On a subsea pan and tilt unit, one arm joins the tilt drive's output hub to the camera's cradle. Twelve are needed a year.

Measure from the tilt axis, on the hub's face.
- Hub: 44 mm across, with four M5 threads on a 32 mm circle and a pilot 17.94 mm across and 3 mm high.
- A 14 mm cable plug pushes through the arm into the hub. Its 18 mm flange rests on the arm's outer face, 10 mm from the hub.
- Cradle: a flat face in the hub's plane, with three M5 threads in a row 87 mm from the axis and 20 mm apart. The cradle is 64 mm wide.
- The camera weighs 1.7 kg. It sits 182 mm from the axis and 111 mm to the hub's side of the arm's face. Its front is 80 mm ahead of the axis. The cradle weighs about 1.4 kg.
- The drive stalls at 35 N m.
- Works in sea water. The hub is stainless steel. The cradle carries a zinc anode, and one of its screws bonds the arm to it.

Hub and cradle lie in one plane, so the arm can be a flat plate: 10 mm of 6061, milled on its outline. It is 55 mm wide at the tilt axis, with a round end over the hub, and widens to 64 mm at the cradle, to match it. The cradle's anode guards the bare metal beside the stainless hub.

An 18 mm recess, 3.5 mm deep, drops over the hub's pilot and centres the arm. The screws then only clamp. Four M5 at about 4.5 kN, with friction of 0.15 at 16 mm radius, hold 43 N m against the 35 N m stall. The recess is 0.5 mm deeper than the pilot, so the faces meet first. Beyond it the hole narrows to 14 mm for the cable plug and leaves a seat for its flange.

The cradle's screws alone fall short of the stall. The outer two hold 2 × 4.5 kN × 0.15 × 20 mm = 27 N m, and the middle one adds only a few. If the camera's front or tail is caught, the full 35 N m reaches this joint, and on screws alone the cradle would slip some 0.7° until they bear on their holes. So two 5 mm dowels stand in the row, 10 mm to each side of the middle screw. Without any friction, each carries 35 N m / 20 mm = 1.75 kN and half of the 440 N that catches the camera, together 39 MPa on the 10 mm plate. Their holes are reamed through the arm and on into the cradle with the screws tight; the cradle's designer is asked for these two holes, 12 mm deep. The dowels are 20 mm long, wetted with retaining compound, and end flush with the arm's outer face.

Camera and cradle hang up to 111 mm to one side, which bends the plate: 3.1 kg × 9.81 × 0.111 m = 3.4 N m, over about 900 mm³, is 4 MPa. A stall bends it more. With the camera's front caught, 35 N m at 80 mm is 440 N, which at 111 mm to one side makes 49 N m, or 54 MPa. Across the cradle's row, where five holes leave about 610 mm³, it is at most 80 MPa. 6061-T6 yields at about 240 MPa. The thickness is there for the plug and for stiffness, not for strength.

The model, in FreeCAD:

```python
"""Tilt arm. Lies on the tilt hub; its -x points to the camera."""

import math
import FreeCAD as App
import Part
from FreeCAD import Vector

CLEAR = {3: 3.4, 4: 4.5, 5: 5.5, 6: 6.6, 8: 9, 10: 11, 12: 13, 16: 17}  # ISO 273


def polar(radius, angle):
    return radius * math.cos(math.radians(angle)), radius * math.sin(math.radians(angle))


def circle_of(radius, count, first=0):
    return [polar(radius, first + 360 * k / count) for k in range(count)]


HUB_PILOT_D, HUB_PILOT = 18, 3  # the recess that centres the arm on the hub's pilot, and the pilot's height
HUB_SCREWS = circle_of(16, 4, first=45)
TILT_ARM_T = 10
CRADLE_LONG = 64
CRADLE_SCREWS_Y, CRADLE_SCREW_UP = (-20, 0, 20), 87
CRADLE_DOWELS_Y, CRADLE_DOWEL_D = (-10, 10), 5  # they carry the drive's stall; reamed on into the cradle


def round_corners(shape, x, radius):
    """Fillet the upright edges at x."""
    edges = [e for e in shape.Edges
             if e.BoundBox.ZLength > 1 and abs(e.CenterOfMass.x - x) < 0.01]
    return shape.makeFillet(radius, edges)


def drill(points, d, depth):
    """Cylinders to cut, from the underside up."""
    return [Part.makeCylinder(d / 2, depth, Vector(x, y, 0)) for x, y in points]


half, top = CRADLE_LONG / 2, CRADLE_SCREW_UP + 8
corners = [(26, -26), (26, 26), (-top, half), (-top, -half)]
outline = Part.makePolygon([Vector(x, y, 0) for x, y in corners + corners[:1]])
arm = Part.Face(outline).extrude(Vector(0, 0, TILT_ARM_T))
arm = round_corners(arm, 26, 24)
arm = round_corners(arm, -top, 5)

holes = drill(HUB_SCREWS, CLEAR[5], TILT_ARM_T)
holes += drill([(-CRADLE_SCREW_UP, y) for y in CRADLE_SCREWS_Y], CLEAR[5], TILT_ARM_T)
holes += drill([(-CRADLE_SCREW_UP, y) for y in CRADLE_DOWELS_Y], CRADLE_DOWEL_D, TILT_ARM_T)
holes += drill([(0, 0)], 14, TILT_ARM_T)
holes += drill([(0, 0)], HUB_PILOT_D, HUB_PILOT + 0.5)
for hole in holes:
    arm = arm.cut(hole)

result = arm.removeSplitter()
Part.show(result)
```
